The operator of an oil skimmer looks at the belt through an opening in its 1.5 mm sheet cover. We need 300 doors a year for it. Positions are from the opening's centre, with the machine upright.

- The opening is 282 mm high and 118 mm wide, with 2.5 mm corner radii.
- Two hinges sit on one long side, 90 mm above and below centre, with their pins 58.5 mm out. Each takes two 3 mm rivets, 24 mm apart and 8 mm inside the pin line.
- A quarter-turn latch has a 16 mm body with flats 14 mm apart. Its cam is 16 mm wide, reaches 40 mm from the latch's axis, and grips behind the cover's rim, 1.5 mm below the outer surface.
- Strips behind the opening stop the door flush. The one on the latch side runs from 10 to 126 mm below centre, and the cam must miss it.
- Oil splashes the inside.

Flush fitting sets the thickness: 1.5 mm, the same as the cover, so the cam meets the rim at the right depth. DC01 sheet is laser cut flat and powder coated. The stop strips and the latch hold it shut, so it has no bends.

At 280 x 116 mm with 1.5 mm corners, it leaves a 1 mm gap all round.

The latch hole is 27 mm from the centre line, towards the free edge. The 40 mm cam then reaches 67 mm, 8 mm behind the rim. The hole is 5 mm above mid-height, which keeps the cam 7 mm clear of the stop strip. It is 16.3 mm across with flats 14.3 mm apart, so the latch body cannot turn. Four 3.2 mm holes take the hinge rivets.

The model, in OpenSCAD:

```openscad
// Door. In use +x points down and +z towards the hinges; the origin is the middle of the outer face.

$fn = 96;

RIVET_PLAY = 0.2;
HEAD_H = 320;
SHEET = 1.5;
DOOR_L = 280;
DOOR_W = 116;
DOOR_GAP = 1;
DOOR_X = -HEAD_H / 2;
HINGE_PITCH = 180;
HINGE_RIVET = 3;
RIVET_PITCH = 24;
RIVET_Z = 8;
HINGE_Z = (DOOR_W + DOOR_GAP) / 2;
LATCH_X = -165;
LATCH_Z = -27;
LATCH_D = 16;
LATCH_FLATS = 14;
ROSE_D = 28;

module latch_section(play) {
    intersection() {
        circle(d = LATCH_D + play);
        square([LATCH_FLATS + play, ROSE_D], center = true);
    }
}

module door() {
    rotate([90, 0, 0])
        linear_extrude(SHEET)
            difference() {
                offset(r = SHEET)
                    square([DOOR_L - 2 * SHEET, DOOR_W - 2 * SHEET], center = true);
                for (hinge = [-1, 1], rivet = [-1, 1])
                    translate([hinge * HINGE_PITCH / 2 + rivet * RIVET_PITCH / 2, HINGE_Z - RIVET_Z])
                        circle(d = HINGE_RIVET + RIVET_PLAY);
                translate([LATCH_X - DOOR_X, LATCH_Z])
                    latch_section(0.3);
            }
}

door();
```
